To reach a stage's sensor board, a plant fitter takes off this cover while the case beneath stays screwed to the machine; 600 are needed a year, for clean rooms and no load but handling. Measured from the point midway between the case's two fixing screws, whose heads are 4.5 mm across and stand 2.5 mm high at -20 and +20, the opening runs from -33 to 21.3 and from 2.7 to 15.3 above, and dips to 0.5 below at the cable's end, between -33 and -25. The flat rim round it reaches to 24 at one end, 2.5 below and 16.5 above, a raised wall stands at -33, and two M2 threads lie at -13 and +13, 0.2 up.

The cover must come off without touching the screws that fix the case. Two notches 5 mm wide, open at the lower edge, pass round their 4.5 mm heads, so only the two M2 screws are undone.

It is a flat plate of 56.8 x 18.5 mm, which overlaps the top of the opening by 0.7 mm and starts 0.2 mm from the raised wall, so it drops in without filing.

Both screws sit on the lower rim, the only side wide enough for threads. The upper edge is held by the plate's own stiffness, which is why it is 0.8 mm stainless 304 and not thin foil.

Laser cutting makes outline, notches and 2.4 mm holes in one pass with no tool to pay for, and stainless needs no finish after tumbling.

The model, in OpenSCAD:

```openscad
// Sensor lid. The origin lies 10 mm above the point midway between the case's fixing screws; Z points toward the case.

$fn = 96;
eps = 0.01;

CLEAR_M2 = 2.4;
BASE_X1 = 35;
SENSOR_X = 11;
SENSOR_Z = 13;
CASE_X0 = -38;
CASE_X1 = BASE_X1 - SENSOR_X;
CASE_Y0 = -12.5;
GLAND_WALL = 5;
CASE_SCREW_PITCH = 40;
CASE_SCREW_Z = 3;
LID_X0 = CASE_X0 + GLAND_WALL + 0.2;
LID_Y1 = 6;
LID_T = 0.8;
LID_R = 0.5;
LID_NOTCH = 5;
LID_SCREW_PITCH = 26;
LID_SCREW_Y = -9.8;
SIDES = [-1, 1];

function pair(pitch) = [for (side = SIDES) side * pitch / 2];

module rounded_rectangle(size, r) {
    translate([r, r])
        offset(r = r)
            square([size[0] - 2 * r, size[1] - 2 * r]);
}

module notch() {
    hull()
        for (side = SIDES)
            translate([0, side * LID_NOTCH / 2, -eps])
                cylinder(d = LID_NOTCH, h = LID_T + 2 * eps);
}

difference() {
    translate([LID_X0, CASE_Y0, 0])
        linear_extrude(height = LID_T)
            rounded_rectangle([CASE_X1 - LID_X0, LID_Y1 - CASE_Y0], LID_R);

    // Notches round the heads of the case screws
    for (x = pair(CASE_SCREW_PITCH))
        translate([x, CASE_SCREW_Z - SENSOR_Z - LID_NOTCH / 2, 0])
            notch();

    for (x = pair(LID_SCREW_PITCH))
        translate([x, LID_SCREW_Y, -eps])
            cylinder(d = CLEAR_M2, h = LID_T + 2 * eps);
}
```
